In a welding gun, this part carries the air cylinder's thrust to the swinging jaw: 2.6 kN pushing, 0.8 kN pulling back. It connects two parallel pins, 10 mm across and 45 mm long, 52 mm apart. On the front pin sits the jaw's head, 26 mm wide over its insulating flanges and reaching 11 mm back from the pin. The brass lever that carries the head is 50 mm wide, so it lies under this part too: its top is 13 mm below the front pin's axis, from 4.5 mm in front of the pin to 20.5 mm behind it, and the link's rear end rises by up to 22° against it. On the rear pin sits the rod's block, 25 mm wide; the 16 mm rod runs through it and ends 13 mm in front of the pin. Both pins turn in those neighbours, so they must stay still in this part. The rear joint is made last, on the gun. 200 a year.

Each neighbour wants support on both sides, so the link is a fork at both ends, an H seen from above. I mill it from C45 flat bar, with both pin bores in one set-up to keep them parallel, and zinc plate it with the bores plugged: 8 µm of zinc would close the rear ones from 10.02 to 10.004 mm, and an m6 pin, 10.006 mm or more, would no longer slide in.

The slots are 26.4 mm wide, which leaves 0.2 mm a side at the head. With 48 mm overall, each cheek is 10.8 mm thick. The pins, 3 mm shorter than that, bear on 2 × 9.3 × 10 mm, and 2.6 kN gives 14 MPa.

A web from 13 to 35 mm behind the front pin ties the cheeks together. It clears the head by nearly 2 mm and the rod's end by more than 3 mm, even as the link tilts.

The front bores are 9.97 mm and grip their pin, which is pressed in at the bench. The rear ones are 10.02 mm, so that pin slides in on the gun, and an M4 set screw in each cheek holds it. The link is 20 mm high with 7.5 mm corner radii, which leaves 5 mm above and below the pins. With the jaw open, the rounded front corners pass 2 mm above the lever; square ones would leave less than 0.5 mm.

The part in CadQuery (millimetres):

```python
"""Link."""

import cadquery as cq

SIDES = (-1, 1)
LEAD_IN = 0.4  # chamfer at the mouth of a reamed hole

LINK_L, LINK_W, LINK_H, LINK_GAP, LINK_PIN_D = 52, 48, 20, 26.4, 10
LINK_WEB = (13, 35)
LINK_SET_Y = 18.5

piece = (
    cq.Workplane("XY", origin=(LINK_L / 2, 0, 0))
    .box(LINK_L + 2 * 10.5, LINK_W, LINK_H)
    .edges("|Y")
    .fillet(7.5)
)

for start, end in ((-LINK_H, LINK_WEB[0]), (LINK_WEB[1], LINK_L + LINK_H)):
    fork = cq.Workplane("YZ", origin=(start, 0, 0)).rect(LINK_GAP, 2 * LINK_H).extrude(end - start)
    piece = piece.cut(fork)

# reamed pin holes
side = cq.Workplane("XZ", origin=(0, -LINK_W / 2, 0))
for x, fit in ((0, -0.03), (LINK_L, 0.02)):
    d = LINK_PIN_D + fit
    piece = piece.copyWorkplane(side).pushPoints([(x, 0)]).cskHole(d, d + 2 * LEAD_IN, 90, depth=LINK_W)

# M4 set screws, through to the pin hole
top = cq.Workplane("XY", origin=(0, 0, LINK_H / 2))
piece = (
    piece.copyWorkplane(top)
    .pushPoints([(LINK_L, y * LINK_SET_Y) for y in SIDES])
    .hole(4, LINK_H / 2 - 3)
)

result = piece
```
